When an actuator retracts fully, its drive nut runs against a cushion at the gearbox. Design that cushion. Datum: the end face of the gearbox's nose, 33.3 mm across; z runs towards the nut.
- A fixed bush, 21 mm across, stands 3 mm out of the nose. The cushion must stay in place on it without other parts.
- A 15 mm screw turns inside the bush.
- The nut does not turn. Its flat face, a 35 mm hexagon with a 20 mm opening, must first touch at z 8.
- It arrives at 12.7 mm/s, and the screw pulls it on with up to 4,470 N until a clutch slips. The load on the actuator's rod can push it the same way with another 2,250 N.
- Overrun after first touch: 3 mm at most.
- The tube round it has a 50 mm square bore.
- Grease, −25 to 65 °C.
- 8,000 are needed a year.

Neither the nut nor the nose turns, so rubber can meet the nut directly, with no washer between. I use a plain polyurethane ring, compression moulded.

It is 33 mm across, which keeps it wholly on the nose behind and on the nut's hexagon in front. With its 20.6 mm bore it has 522 mm² to press on, so the worst stop, with the load pushing too, gives (4,470 + 2,250) / 522 = 12.9 MPa. Whether it then yields less than 3 mm, above all when warm, has to be tested.

The bore is 0.4 mm smaller than the bush, so the ring is stretched over the 3 mm that stand out and holds itself. Unloaded, it also stays 2.8 mm away from the turning screw.

The length of 8 mm sets the point of first touch. Of this, 5 mm lie in front of the bush, so the nut does not strike bronze within the permitted overrun.

CAD program (CadQuery, mm):

```python
"""Rear buffer. Stretched over the end of the screw's bush; neither it nor the nut turns."""

import cadquery as cq

BUFFER_L = 8
REAR_BUFFER_D = 33
REAR_BUFFER_BORE = 20.6

result = (
    cq.Workplane("XY")
    .circle(REAR_BUFFER_D / 2)
    .circle(REAR_BUFFER_BORE / 2)
    .extrude(BUFFER_L)
)
```
